- Holds a lock's latch lever back against its stop, wherever the deadbolt carries it.
- Datum: the lever's pivot axis; x away from the forend, y up, z from the case's room face.
- Core: the pivot's head, 7 mm across, z 2.67 to 6.27.
- Lever: z 6.42 to 8.70, with a 2.4 hole at (3.25, −7). It swings 14.5°, its upper end moving away from the forend, and must be brought back.
- Fixed anchor: a plate at z 8.85 to 11.13 with a 2.4 hole at (−7.8, 3.25).
- Limits: case floor at z 1.9; a plate's edge at y 5.2, below z 4.94.
- Greased, indoors, no upkeep; 60,000 a year.

Only a ring-shaped space round the pivot is free, so a torsion spring coiled on the pivot's head fits best. It is wound from 301 stainless spring wire, which needs no plating.

The wire is 0.7 and the fitted coil's mean diameter 8.2, an index of 11.7. The coil clears its 7 mm core by 0.25 all round and passes 0.75 below the plate's edge. With 2¼ turns at a pitch of 1.1 it lies between z 2.85 and 6.03, under the lever.

The full swing adds only 190,000 × 0.7 × 0.253 / (2 × 58) = 290 MPa of bending stress.

The program shows the spring free, as it is wound: 780° of coil at a mean diameter of 8.5. Fitting winds it up by 30°, to 810° at 8.2. A spring wound to the fitted shape itself would press with nothing at the lever's stop and would not hold the lever. With the 30° it holds the lever with about 20 N·mm, and the stress at full swing is 190,000 × 0.7 × 0.777 / (2 × 58) = 890 MPa, about half the wire's tensile strength.

Both ends turn toward the lever. A 7.8 tail ends in a 7.7 hook that reaches the fixed plate; a 7 mm leg ends in a 2.8 hook in the lever. Bends of 1 mm radius keep the wire from cracking, and each hook bears on the outer side of its hole.

The part in CadQuery (millimetres):

```python
"""Lever spring, free, as it is wound. One hook goes into the fixed plate, the other into the lever.

It is drawn upside down, from the brief's z 3.2: the brief's x is -y here, its y is -x, and its z is 3.2 - z.
The leg points as it does when fitted; the tail stands 30 degrees short of its place.
"""

import cadquery as cq

BOLT_Y = 40
RIVET_X = 10.2
PIVOT = (18, BOLT_Y)
RETURN_WIRE, RETURN_R, RETURN_PITCH, RETURN_ANGLE, RETURN_BEND = 0.7, 4.1, 1.1, 810, 1  # as fitted, with the lever at its stop
WIND_UP = 30  # degrees that fitting adds to the coil, to hold the lever at its stop
FREE_ANGLE = RETURN_ANGLE - WIND_UP
WIDER = RETURN_ANGLE / FREE_ANGLE  # the same length of wire in fewer turns
RETURN_TAIL = PIVOT[0] - RIVET_X
RETURN_LEG = 7
RETURN_HOOKS = (7.7, 2.8)
LEVER_SPRING = (RETURN_WIRE, RETURN_R * WIDER, RETURN_PITCH * WIDER, FREE_ANGLE, RETURN_BEND, RETURN_TAIL, RETURN_HOOKS[0], RETURN_LEG, RETURN_HOOKS[1])


def torsion_spring(wire, radius, pitch, angle, bend, tail, tail_hook, leg, hook):
    """A tail, a coil that winds down from z = 0, and a leg along x; the hooks point down."""
    height = pitch * angle / 360
    turn = ((0, 0, 0), (0, 0, 1), 270 - angle)
    coil = cq.Wire.makeHelix(pitch, height, radius).mirror("XY").rotate(*turn)
    first = (
        cq.Workplane("YZ", origin=(radius, 0, 0))
        .moveTo(-tail, -tail_hook)
        .vLineTo(-bend)
        .tangentArcPoint((bend, bend))
        .lineTo(0, 0)
        .wire()
        .val()
        .rotate(*turn)
    )
    last = (
        cq.Workplane("XZ", origin=(0, -radius, 0))
        .moveTo(0, -height)
        .hLineTo(leg - bend)
        .tangentArcPoint((bend, -bend))
        .vLineTo(-height - hook)
        .wire()
        .val()
    )
    path = cq.Wire.assembleEdges(first.Edges() + coil.Edges() + last.Edges())
    return (
        cq.Workplane("XY", origin=first.startPoint().toTuple())
        .circle(wire / 2)
        .sweep(cq.Workplane(obj=path), isFrenet=True, transition="transformed")
    )


result = torsion_spring(*LEVER_SPRING)
```
